A rescue robot swings its auxiliary tracks with a steel shaft. This hub passes the torque from the shaft's end to an aluminium side plate. Eight a year, in dust and with hard shocks.

Datum: the plate's outer face, on the shaft's axis; outward is positive.

- The shaft ends in an 18 mm square with its corners rounded to 22 mm diameter. The square runs from −23.5 to +5.8 mm. Beyond it an M8 stud with a 28 mm washer and a nut holds the hub on, and the nut must not clamp against the shaft.
- The plate is 5 mm thick, with a 34 mm hole round the shaft.
- Six screws with ground 6 mm shoulders, on a 48 mm circle, join hub and plate without play.
- The flange of a bush, which turns with the wheel, stands at −23.5 mm.
- Torque: up to 260 N m either way, when one track takes a whole landing.
- It must come off with hand tools.

A square drives by pressing near its corners, so length and hardness decide. The boss reaches 23 mm inward, 0.5 mm short of the bush flange. With the 6 mm flange this gives 28.8 mm of grip on the square. At 260 N m the pressure peaks near 170 MPa at the edges of the flats, so I choose C45 steel.

The hub is turned and the 18.03 mm square is broached, so it slides off by hand. The boss is 33.8 mm across, which fits the plate's hole and leaves 4 mm of steel outside the square's corners.

The flange is 62 mm across. Its outer face stands 0.2 mm beyond the shaft's end, so the washer bears on the hub and not on the shaft. The six 6 mm holes are reamed together with the plate. Each screw then carries an equal share: 260 / (6 × 0.024) = 1.8 kN.

CAD program (OpenSCAD, mm):

```openscad
// Flipper hub.

$fn = 96;

SLIP = 0.03;
SQUARE = 18;
DISC_D = 62;
DISC_T = 6;
DISC_BOSS = 34;
DISC_BOSS_L = 23;
DISC_PCD = 48;
SHOULDER_SCREW_D = 6;  // shoulder diameter, h8
edge = 0.5;
eps = 0.01;

// Half the section of the turned blank, with chamfered edges.
module section() {
    boss_r = (DISC_BOSS - 0.2) / 2;
    disc_r = DISC_D / 2;
    bore_r = (SQUARE - 0.2) / 2;

    polygon([
        [boss_r - edge, -DISC_BOSS_L],
        [boss_r, -DISC_BOSS_L + edge],
        [boss_r, 0],
        [disc_r - edge, 0],
        [disc_r, edge],
        [disc_r, DISC_T - edge],
        [disc_r - edge, DISC_T],
        [bore_r + edge, DISC_T],
        [bore_r, DISC_T - edge],
        [bore_r, -DISC_BOSS_L + edge],
        [bore_r + edge, -DISC_BOSS_L]
    ]);
}

module flipper_hub_blank() {
    rotate_extrude() section();
}

module hub() {
    difference() {
        flipper_hub_blank();
        cube([SQUARE + SLIP, SQUARE + SLIP, 4 * DISC_BOSS_L], center = true);
        // fitted screws carry the torque to the plate
        for (k = [0:5])
            rotate([0, 0, 60 * k])
                translate([DISC_PCD / 2, 0, -eps])
                    cylinder(d = SHOULDER_SCREW_D, h = DISC_T + 2 * eps);
    }
}

hub();
```
